- Two of these, one above the other, guide the upright bar of a chair's back in its holder and hold it firm when clamped.
- Datum: the middle of the bar's section. The bar is 30 mm wide and 15 mm deep, with 3 mm corners.
- Holder: a weldable steel channel, open to the front. Inner walls are 57 mm apart, the rear wall's inner face is 21 mm behind the datum, and the bends between have a 3 mm inner radius.
- The seat's mechanism passes 30 mm in front of the datum.
- A knob between the two guides pushes the bar to the right with about 1,500 N. Loosened, the bar must slide freely by hand.
- Load, from 300 N on the back: 2.1 kN rearward on the upper guide, 1.8 kN forward on the lower.
- 40,000 a year.

A plain slot would hold the clamped bar on one side only and let it rock by its play. Here the slot has 0.4 mm all round for sliding, and its right end narrows to a V with flanks at 30 degrees. The knob pushes the bar's two corners into it. With a share F of the knob's force on a guide, each of its flanks carries F / (2 × sin 30°) = F, so friction doubles and the play is gone.

The guide is a 3 mm S355 plate, blanked and pierced in one stroke so that the V is the same in both guides. It is 56.8 mm wide, to fit between the walls for welding, and its rear corners follow the holder's bends.

The web in front of the slot is 15 mm deep. Taken as hinged at the walls, it sees 18.5 Nm from the lower guide's 1.8 kN, about 160 MPa against a yield of 355. The rear web is 13 mm and lies against the holder's rear wall.

The part in OpenSCAD (millimetres):

```openscad
// Bar guide. Closes the holder above and below, and leads the bar's thrust into its side walls.

$fn = 96;

PLATE = 3;
HALF_W = 28;
WELD_GAP = 0.1;
HOLDER_X = HALF_W + 0.5 + PLATE;
HOLDER_REAR = -73;
BAR_GUIDE_END = -26;
GUIDE_PLAY = 0.4;
BAR_W = 30;
BAR_T = 15;
BAR_CORNER = 3;
BAR_Y = -49;

GUIDE_X = HOLDER_X - PLATE - WELD_GAP;
GUIDE_REAR = HOLDER_REAR + PLATE - BAR_Y;
GUIDE_FRONT = BAR_GUIDE_END - BAR_Y;
SLOT_X = BAR_W / 2 + GUIDE_PLAY;
SLOT_Y = BAR_T / 2 + GUIDE_PLAY;
V_FLANK = 30;
V_START = SLOT_X - BAR_CORNER + (BAR_CORNER - (BAR_CORNER + GUIDE_PLAY) * cos(V_FLANK)) / sin(V_FLANK);
SLOT_SIDE = [
    [SLOT_X + 1, SLOT_Y - (SLOT_X + 1 - V_START) * tan(V_FLANK)],
    [V_START, SLOT_Y],
    [-SLOT_X, SLOT_Y]
];
BAR_SLOT = concat(SLOT_SIDE, [for (i = [2:-1:0]) [SLOT_SIDE[i][0], -SLOT_SIDE[i][1]]]);

eps = 0.01;

module rounded_slot(r) {
    offset(r = r) offset(delta = -r) polygon(BAR_SLOT);
}

module bar_slot() {
    hull() {
        rounded_slot(2);
        // tighter corners at the blunt end of the V
        intersection() {
            rounded_slot(1.5);
            translate([SLOT_X - 1, -SLOT_Y]) square(2 * SLOT_Y);
        }
    }
}

module plate() {
    hull()
        for (side = [-1, 1]) {
            translate([side * (GUIDE_X - PLATE), GUIDE_REAR + PLATE])
                circle(r = PLATE);
            translate([side * (GUIDE_X - PLATE / 2), GUIDE_FRONT - PLATE / 2])
                circle(r = PLATE / 2);
        }
}

difference() {
    linear_extrude(PLATE) plate();
    translate([0, 0, -eps]) linear_extrude(PLATE + 2 * eps) bar_slot();
}
```
